- A machine drives up to a detachable head and takes its cross pin in two open jaws. This part guides a jaw sideways onto its place on the pin.
- Datum: the outer face of the head's lug, on the pin's axis.
- The pin is 30 mm in diameter, passes through the lug and sticks out beyond it. The lug's end has a 32 mm radius about the pin.
- In place, the jaw plate's inner face lies 19.5 mm from the datum, and it wants 1 mm of play.
- The jaw's slot is 32 mm wide, and flares toward its mouth.
- The jaw may arrive up to 10 mm too close to the lug, pushed with up to 800 N.
- Coupled and uncoupled daily, in wet grit, and never removed.
- Make 20 a year.

The jaw arrives square to the pin, so something round the pin must turn a sideways error into a sideways push. A cone does this from every direction, and a lathe makes it in one piece with the boss.

The boss is 18.5 mm long, which leaves the jaw its 1 mm of play. Over the last 10.5 mm the diameter falls from 58 to 34 mm. A jaw that comes 10 mm too close meets this flank and slides outward as it closes on the pin. The 34 mm tip is 2 mm wider than the jaw's slot, so the jaw can't slip over it. It keeps about 2 mm of wall round the bore, and 1 mm where the bore is chamfered.

At its foot the boss is a plain 58 mm cylinder, 8 mm long. That leaves 3 mm of the lug's rounded end for a weld all round. The bore is 30.2 mm, so the boss slips over the pin before welding. Stainless 304 stays smooth where the jaw would scrape off paint.

The part in FreeCAD (millimetres):

```python
"""Ear boss."""

import FreeCAD as App
import Part
from FreeCAD import Vector

WELD_FIT = 0.2  # play of the boss's bore on the pin, before welding
LEAD = 0.8  # lead-in chamfer
JAW_Y = 109.5
JAW_PLAY = 1
PIN_D = 30
LUG_Y = 80
LUG_T = 10
LUG_BOSS, DOCK_CONE = (58, JAW_Y - JAW_PLAY - LUG_Y - LUG_T), (34, 10.5)  # diameter and length of the boss; tip diameter and length of its cone, which leads a jaw in from 10 aside

(d, h), bore = LUG_BOSS, PIN_D + WELD_FIT

# The half section, upright in XZ
section = Part.makePolygon([
    Vector(bore / 2 + LEAD, 0, 0),
    Vector(bore / 2, 0, LEAD),
    Vector(bore / 2, 0, h - LEAD),
    Vector(bore / 2 + LEAD, 0, h),
    Vector(DOCK_CONE[0] / 2, 0, h),
    Vector(d / 2, 0, h - DOCK_CONE[1]),
    Vector(d / 2, 0, LEAD),
    Vector(d / 2 - LEAD, 0, 0),
    Vector(bore / 2 + LEAD, 0, 0),
])

result = Part.Face(section).revolve(Vector(0, 0, 0), Vector(0, 0, 1), 360)
Part.show(result)
```
